- Holds a resolver's stator to a servo motor's housing. Three are used, and with them loosened the stator must turn freely for alignment.
- Datum: the housing's face, z = 0, and the motor's axis.
- Stator: 52.4 mm across, with a clamping rim up to z = 1.6. Behind the rim is a groove 2.6 mm wide, 48 mm across at its root.
- An M3 thread in the housing for each cleat, on radius 30. The barrel's wall is at radius 36.5.
- Load: the stator's weight of 0.2 kg under vibration; hardly any torque.
- Fitted by hand in a narrow space, from the side.
- About 110 °C, close to the resolver's field.
- 3,000 a year.

A round cleat works in any position, so nobody has to line it up in a tight space. It is turned from stainless 303, which cuts freely, needs no plating and is barely magnetic.

The foot is 7 across and clears the stator by 0.3 mm. The lip is 11 across and reaches 1.7 mm over the rim, staying 0.5 mm off the groove's root and 1 mm off the barrel.

The foot is 1.35 high, 0.25 less than the rim. So the lip meets the rim before the foot meets the housing. The screw pulls 3.8 mm outside the rim, so the cleat then tips by 2° until the foot's outer edge lands, and the rim takes about half of the force: ample for a stator that weighs 2 N. The lip is 2.2 thick and fits the groove with 0.4 mm to spare, which lets the cleat slide in from the side.

The hole is 3.2 mm for the M3 screw. The foot's edge is chamfered, and tumbling removes the burrs.

The model, in build123d:

```python
"""Resolver cleat.

Built about its own axis, which lies 30 from the motor's; z = 0 is the foot's underside, 0.25 above the housing's face when the lip meets the rim.
"""

from build123d import *

EDGE = 0.3
RESOLVER_SEAT_DEPTH = 4
RESOLVER_RIM = 5.6
CLEAT_D, CLEAT_FOOT_D, CLEAT_LIP, CLEAT_HOLE = 11, 7, 2.2, 3.2
CLEAT_NIP = 0.25  # the foot is this much short, so that the lip bears first
CLEAT_FOOT_H = RESOLVER_RIM - RESOLVER_SEAT_DEPTH - CLEAT_NIP


def disc(d, z0, z1, mode=Mode.ADD):
    with Locations((0, 0, (z0 + z1) / 2)):
        Cylinder(d / 2, abs(z1 - z0), mode=mode)


def bore(d, z0, z1):
    disc(d, z0, z1, Mode.SUBTRACT)


def rims(builder, *circles):
    """The circular edges about z, each given by its diameter and height."""
    return [e for e in builder.edges().filter_by(GeomType.CIRCLE) for d, z in circles
            if abs(2 * e.radius - d) < 1e-3 and (e.arc_center - Vector(0, 0, z)).length < 1e-3]


with BuildPart() as cleat:
    disc(CLEAT_FOOT_D, 0, CLEAT_FOOT_H)
    disc(CLEAT_D, CLEAT_FOOT_H, CLEAT_FOOT_H + CLEAT_LIP)
    bore(CLEAT_HOLE, 0, CLEAT_FOOT_H + CLEAT_LIP)
    chamfer(rims(cleat, (CLEAT_FOOT_D, 0)), EDGE)

result = cleat.part
```
